Background: a child's infrared remote holds two AA cells behind a cover on its flat back. The cover must need a screwdriver and lie flush.

Datum: the cover's outer face is y = 0, Y points into the remote, X runs along the cells (mm).
- Opening: x = -30.2 to 38.7, z = ±16.6, corners about 1 at the low end and 8 at the other. Its ledge is at y = 1.5.
- At the low end the remote has a hollow behind its wall, from y = 1.5 inward, z = ±4.3, 3 deep in X. The ledge beside it is notched down to y = 3, z = ±4.2, from the opening's edge to the cells' bay.
- Screw: 2.6 x 8, head 4.9, at x = 33.8, z = 0. A pocket 8.3 across surrounds it, with its floor at y = 3.7. A recess in that floor, 5.2 across and 0.4 deep, holds a nylon washer, 2.2 x 5 x 0.3, which the screw cuts through when it is first driven. The screw must stay on the opened cover.
- Cells: 14.3 across, at z = ±7.4, their nearest side at y = 1.65.
- It gets squeezed and dropped.
- 100,000 a year.

A flat ABS plate 1.5 thick fills the ledge's depth and lies flush. It leaves 0.2 all round the opening. Injection moulding adds hook, boss and ribs in the same shot.

At the low end a tab 8 wide and 1.2 thick reaches 2.3 past the plate's edge, under the remote's wall, with 0.1 of play. The cover is hooked in at a slant and swung shut, so one screw at the far end holds it. A neck that stood back 0.1 from the plate's edge would leave a slit 0.1 high, which locks in a straight-pull mould, and an edge that leans in toward the tab, as the rest of the plate's edge does, would catch by 0.03. So over the tab's width the edge leans out toward the tab by 1 degree, and the neck comes out flush with it, to x = -30.03. That leaves 0.17 to the opening there.

That screw passes a boss 8 across which goes down to the pocket's floor at y = 3.7. The clamping force runs straight through the boss and does not bow the plate. The head sinks into a well 2.4 deep and leaves a 1.3 floor under it. The nylon washer on the thread is too wide for the boss's 2.9 hole, so the opened cover keeps its screw.

Between plate and cells there is only 0.15. Two low ribs, at x = ±14, fill it, so the cells bear on the cover at two known lines.

CAD program (FreeCAD, mm):

```python
"""Remote door. Its outer face lies on y = 0."""

import math
import FreeCAD as App
import Part
from FreeCAD import Vector

DRAFT = math.tan(math.radians(1))
CLEAR = 2.9
WELL = 5.4
CELL_D = 14.3
ROCK_BASE = 17.5
REMOTE_CELL_Y, REMOTE_DOOR, REMOTE_DOOR_SCREW = -8.7, (-30, 38.5, 16.4, 1.5), 33.8  # door: from, to, half width, thickness
DOOR_TAB = 2.3  # how far the door's tab reaches past the plate's edge

Y_AXIS = Vector(0, 1, 0)


def oblong(x0, x1, z0, z1, y):
    """A closed rectangular wire in the plane at y."""
    return Part.makePolygon([Vector(x0, y, z0), Vector(x1, y, z0), Vector(x1, y, z1), Vector(x0, y, z1), Vector(x0, y, z0)])


def outline(y, grow=0.0):
    """The plate's rounded outline in the plane at y, moved outward by `grow`."""
    x0, x1, half, _ = REMOTE_DOOR
    x0, x1, half = x0 - grow, x1 + grow, half + grow
    r0, r1 = 1 + grow, 8 + grow
    m0, m1 = r0 * (1 - math.sqrt(0.5)), r1 * (1 - math.sqrt(0.5))
    corners = [
        (Vector(x0, y, -half + r0), Vector(x0 + m0, y, -half + m0), Vector(x0 + r0, y, -half)),
        (Vector(x1 - r1, y, -half), Vector(x1 - m1, y, -half + m1), Vector(x1, y, -half + r1)),
        (Vector(x1, y, half - r1), Vector(x1 - m1, y, half - m1), Vector(x1 - r1, y, half)),
        (Vector(x0 + r0, y, half), Vector(x0 + m0, y, half - m0), Vector(x0, y, half - r0)),
    ]
    edges = []
    for (first, middle, last), after in zip(corners, corners[1:] + corners[:1]):
        edges.append(Part.Arc(first, middle, last).toShape())
        edges.append(Part.LineSegment(last, after[0]).toShape())
    return Part.Wire(edges)


def block(x0, x1, y0, y1, z0, z1):
    return Part.makeBox(x1 - x0, y1 - y0, z1 - z0, Vector(x0, y0, z0))


def post(at, d, y0, y1):
    """A round pin along Y, `d` across at y0, that narrows toward y1 by the draft."""
    length = y1 - y0
    return Part.makeCone(d / 2, d / 2 - DRAFT * length, length, Vector(at[0], y0, at[1]), Y_AXIS)


def rib(x, y0, y1):
    inset = DRAFT * (y1 - y0)
    return Part.makeLoft([
        oblong(x - 0.6, x + 0.6, -13, 13, y0),
        oblong(x - 0.6 + inset, x + 0.6 - inset, -13 + inset, 13 - inset, y1),
    ], True, True)


(x0, _, _, thick), screw = REMOTE_DOOR, (REMOTE_DOOR_SCREW, 0)
remote_lid = Part.makeLoft([outline(0), outline(thick, -DRAFT * thick)], True, True)

# Over the tab's width the plate's edge leans out as far as the tab, so that the door leaves a straight-pull mould
neck = [
    Vector(x0, 0, -4),
    Vector(x0 - DRAFT * (thick + 0.1), thick + 0.1, -4),
    Vector(x0 + 1.7, thick + 0.1, -4),
    Vector(x0 + 1.7, 0, -4),
]
door = remote_lid.multiFuse([
    post(screw, WELL + 2.6, thick, thick + 2.2),
    block(x0 - DOOR_TAB, x0 + 1.7, thick + 0.1, thick + 1.3, -4, 4),
    Part.Face(Part.makePolygon(neck + neck[:1])).extrude(Vector(0, 0, 8)),
]).removeSplitter()
door = door.multiFuse([rib(x, thick, ROCK_BASE + REMOTE_CELL_Y - CELL_D / 2) for x in (-14, 14)]).removeSplitter()  # ribs under the cells

door = door.cut(post(screw, WELL, 0, 2.4))
door = door.cut(Part.makeCylinder(CLEAR / 2, 5, Vector(screw[0], 0, screw[1]), Y_AXIS))

result = door.removeSplitter()
Part.show(result)
```
